Half of a door closer's adjustable forearm, this part runs from the elbow towards an M8 threaded rod. Positions are from the elbow pin's axis. There a clip offers two flat legs, 6 mm apart and 12 mm wide, with a 4 mm rivet across them at 18.5 mm; the bush round the pin is 17 mm across its flange, which lies against one edge of the clip. The rod's tip must be able to stand anywhere from 141.5 mm down to 94.5 mm, with 25 mm of thread engaged at the long setting, and a lock nut 13 mm across flats jams against the end. Compression reaches 830 N. The part is on show indoors, and the yearly need is 150,000.

A long internal thread and a flat end both come cheaply from one piece of steel tube. The size is 12.7 × 3 mm in S235: its 6.7 mm bore takes an M8 tap as bought, so no deep hole is drilled, and two walls pressed together make the 6 mm that the clip wants.

The flat runs from 9 to 27 mm, clear of the bush, and swells back to the round over 15 mm. Pressing spreads it to about 16.5 mm, and it is trimmed to 14 mm. The model starts from 18.2 mm, which takes the folds as sharp. The closed seam inside is about 10.5 mm wide, so 14 mm leaves 1.7 mm of each fold, while trimming it to the clip's 12 mm would leave only 0.7 mm to hold the two layers together.

The mouth is at 166.5 mm, which gives the 25 mm of engagement. The thread is 74 mm deep: those 25 mm, 47 mm of adjustment and 2 mm to spare. Paint covers the outside.

The model, in FreeCAD:

```python
"""Forearm tube. Pressed flat at its start, and trimmed there to 1 mm wider than the clip on each side."""

from math import pi
import FreeCAD as App
import Part
from FreeCAD import Vector

RIVET_AT = 18.5
RIVET_HOLE = 4.2
FLAT_FROM = 9
TUBE_FLAT_W = 14
TUBE_D, TUBE_WALL, TUBE_TO, TUBE_FLAT = 12.7, 3, 166.5, 18
ROD_THREAD = 8
ENGAGED, SHORTEN = 25, 47
TUBE_TAP = ENGAGED + SHORTEN + 2
TUBE_GAP = 2 * TUBE_WALL

bore, wide = TUBE_D - 2 * TUBE_WALL, pi * (TUBE_D - TUBE_WALL) / 2 + TUBE_WALL
flat_to, round_from = FLAT_FROM + TUBE_FLAT, FLAT_FROM + TUBE_FLAT + 1.2 * TUBE_D


def slot(x, length, width):
    """Wire of a slot across the tube at x, its length along Z."""
    r, s = width / 2, (length - width) / 2
    p1, p2 = Vector(x, -r, -s), Vector(x, -r, s)
    p3, p4 = Vector(x, r, s), Vector(x, r, -s)
    return Part.Wire([
        Part.LineSegment(p1, p2).toShape(),
        Part.Arc(p2, Vector(x, 0, s + r), p3).toShape(),
        Part.LineSegment(p3, p4).toShape(),
        Part.Arc(p4, Vector(x, 0, -s - r), p1).toShape(),
    ])


def rod(x_from, x_to, diameter):
    """Cylinder along the tube's axis."""
    cylinder = Part.makeCylinder(diameter / 2, x_to - x_from)
    cylinder.Placement = App.Placement(Vector(x_from, 0, 0), App.Rotation(Vector(1, 1, 1), 120))
    return cylinder


flat = Part.Face(slot(flat_to, wide, TUBE_GAP)).extrude(Vector(-TUBE_FLAT, 0, 0))
flare = Part.makeLoft([slot(flat_to, wide, TUBE_GAP), slot(round_from, TUBE_D + 0.02, TUBE_D)], True)
barrel = rod(round_from, TUBE_TO, TUBE_D)
rivet = Part.makeCylinder(RIVET_HOLE / 2, TUBE_D, Vector(RIVET_AT, -TUBE_D / 2, 0), Vector(0, 1, 0))

slit_at = flat_to + 0.2
mouth = Part.makeLoft([slot(slit_at, wide - TUBE_GAP, 0.1), slot(round_from, bore + 0.02, bore)], True)
tap_from = TUBE_TO - TUBE_TAP
inside = rod(round_from, tap_from, bore)
thread = rod(tap_from, TUBE_TO, ROD_THREAD)

trim = Part.makeBox(2 * TUBE_TO, 2 * TUBE_D, TUBE_FLAT_W, Vector(-TUBE_TO, -TUBE_D, -TUBE_FLAT_W / 2))

tube = (
    flat.fuse(flare)
    .fuse(barrel)
    .cut(rivet)
    .common(trim)
    .cut(mouth)
    .cut(inside)
    .cut(thread)
    .removeSplitter()
)

result = tube
Part.show(result)
```
